Thumb piece that releases the small cover over a pool cleaner's charging socket. The user slides it forward and lifts the cover by it, with wet fingers.

Datum: the cover's top face, z = 0; y = 0 at the rear end of an opening in the cover, positive forward (mm).

- Opening: 5.4 wide as far as y 7.6, then 3.9 wide as far as y 12.5, where it holds a spring. It should be covered when shut.
- A bolt slides under the cover and moves with this part. It has a 5.1 mm square socket, centred at y 2.5 when shut, with its floor at z −5.3, and a hole for a 2.2 mm screw from below.
- The spring pushes this part rearward at z −2.2, with 3 N shut and 5.5 N after 2.6 of travel.
- The cover ends at y −2; a raised rib on it starts at y 21.
- Sun, chlorinated water. 30,000 a year.

Acetal slides on the cover without grease, wet or dry. Its grade is still to be tested in sun and chlorine.

The pad is 20 x 15 and 1.9 thick. It reaches from y −2 to 13, so it covers the whole opening when shut, and it runs 0.1 above the cover. Drawn forward by 2.6, it is still over 5 from the rib.

A ridge 14 wide rises to 3.2 above the cover and gives a wet fingertip a hold. In its front edge is a slot, 11 x 1.1 and about 2 deep, where a fingernail lifts the cover.

A square stem, 5 wide, goes down through the opening. It takes the spring's push on its front face and ends on the floor of the bolt's socket, where its flats keep the two pieces in line. A Ø1.7 hole takes the screw.

The latch is injection moulded and parted under the pad; one slide forms the nail slot.

CAD program (FreeCAD, mm):

```python
"""Latch. Here forward is -y; the rear end of the cover's opening lies at y = 45.5, and the cover's top face at z = 2."""

from math import radians, tan
import FreeCAD as App
import Part
from FreeCAD import Vector

DRAFT = 1.0
COVER_TOP = 2
LATCH_Y, LATCH_W, LATCH_L, LATCH_T, LATCH_TOP = 40, 20, 15, 1.9, 5.2
STEM_Y = 43
STEM = 5
STEM_END = -3.3


def slope(angle):
    return tan(radians(angle))


def outline(width, length, radius, z, at):
    """A rectangle around the point at, with round corners if it has a radius."""
    x, y = width / 2 - radius, length / 2 - radius
    corners = [Vector(at[0] + sx * x, at[1] + sy * y, z) for sx, sy in ((1, 1), (-1, 1), (-1, -1), (1, -1))]
    if not radius:
        return Part.makePolygon(corners + corners[:1])
    arcs = [Part.makeCircle(radius, c, Vector(0, 0, 1), 90 * i, 90 * i + 90) for i, c in enumerate(corners)]
    edges = []
    for i, arc in enumerate(arcs):
        edges += [Part.makeLine(arcs[i - 1].Vertexes[-1].Point, arc.Vertexes[0].Point), arc]
    return Part.Wire(edges)


def pad(width, length, radius, z0, z1, at=(0, 0), draft=DRAFT):
    """A round-cornered block that has its sizes at z0 and narrows toward z1 by its draft."""
    inset = abs(z1 - z0) * slope(draft)
    root = outline(width, length, radius, z0, at)
    tip = outline(width - 2 * inset, length - 2 * inset, radius - inset if radius else 0, z1, at)
    return Part.makeLoft([root, tip], True, True)


def nail_slot():
    """For a fingernail, under the latch's ridge."""
    slot = pad(11, 1.1, 0, 0, 6, draft=-DRAFT)
    slot.Placement = App.Placement(
        Vector(0, LATCH_Y + 2 - LATCH_L / 2, COVER_TOP + 1.5), App.Rotation(Vector(1, 0, 0), 90)
    )
    return slot


low, front = COVER_TOP + 0.1, LATCH_Y - LATCH_L / 2
latch = pad(LATCH_W, LATCH_L, 1.5, low, low + LATCH_T, (0, LATCH_Y))
latch = latch.makeChamfer(0.6, [e for e in latch.Edges if e.CenterOfMass.z > low + LATCH_T - 0.01])

# the ridge
points = [
    (front + 0.1, low + 0.5),
    (front + 7, low + 0.5),
    (front + 7, low + LATCH_T),
    (front + 3.5, LATCH_TOP),
    (front + 0.6, LATCH_TOP),
    (front + 0.15, LATCH_TOP - 0.5),
]
half = LATCH_W / 2 - 3
profile = Part.makePolygon([Vector(-half, y, z) for y, z in points + points[:1]])
ridge = Part.Face(profile).extrude(Vector(2 * half, 0, 0))
latch = latch.fuse(ridge).removeSplitter()

latch = latch.cut(nail_slot())
latch = latch.fuse(pad(STEM, STEM, 0, low, STEM_END, (0, STEM_Y), 0.6)).removeSplitter()
latch = latch.cut(Part.makeCylinder(1.7 / 2, low + 0.1 - STEM_END, Vector(0, STEM_Y, STEM_END)))

result = latch
Part.show(result)
```
